The user of our coffee grinder sets the grind by turning this nut with the fingers. It sits in the middle of a bowl 92 mm across at the mouth, and the shaft with the moving burr hangs from it.

The shaft has a 1/4-28 UNF thread (pitch 0.907 mm). Under the nut lies a flat steel washer, 12.7 mm across, on which it turns. The shaft pulls down with about 150 N while grinding.

After setting, a locking tab on the shaft drops its leg past the nut and makes the two turn together. The leg is 3.5 mm wide and 1.5 mm thick, and its inner face is 11 mm from the axis. It reaches past at least 2.5 mm of the nut's height, counted from the top. The nut must lock in steps that move the shaft no more than 0.12 mm, and the leg should drop in without fiddling. Dry use, 20,000 a year.

The step decides the number of notches: 0.907 / 8 = 0.113 mm, while seven would give 0.130 mm and miss. Eight notches round the edge also give the fingers a grip.

The nut is a flat disc, so it can be pierced and blanked with its notches in one stroke, then tapped and plated. Mild steel DC01 blanks cleanly and is strong enough for 150 N.

It is 25 mm across, so the leg's outer face, at 12.5 mm, lies flush with the rim. The notches are 4 mm wide, which leaves 0.25 mm on each side of the leg. That play is worth only about 0.006 mm of shaft travel. Their floors are 10.5 mm from the axis, 0.5 mm inside the leg. Corners are rounded to 0.6 mm, kind to fingers and to the punch.

At 3 mm thick the nut has 3.3 turns of thread, and the notches are still wider than the metal is thick, so the punch lasts.

CAD program (CadQuery, mm):

```python
"""Adjusting nut."""

import cadquery as cq

THREAD = 6.35
NUT_D, NUT_T, NOTCHES, NUT_NOTCH_W, NUT_ROOT_R, NUT_CORNER = 25, 3, 8, 4, 10.5, 0.6

nut = (
    cq.Workplane("XY")
    .circle(NUT_D / 2)
    .extrude(NUT_T)
    .polarArray(NUT_ROOT_R + NUT_D / 2, 0, 360, NOTCHES)
    .rect(NUT_D, NUT_NOTCH_W)
    .cutBlind(NUT_T)
    .edges("|Z")
    .fillet(NUT_CORNER)
    .faces(">Z")
    .workplane(origin=(0, 0, NUT_T))
    .hole(THREAD)
)

result = nut
```
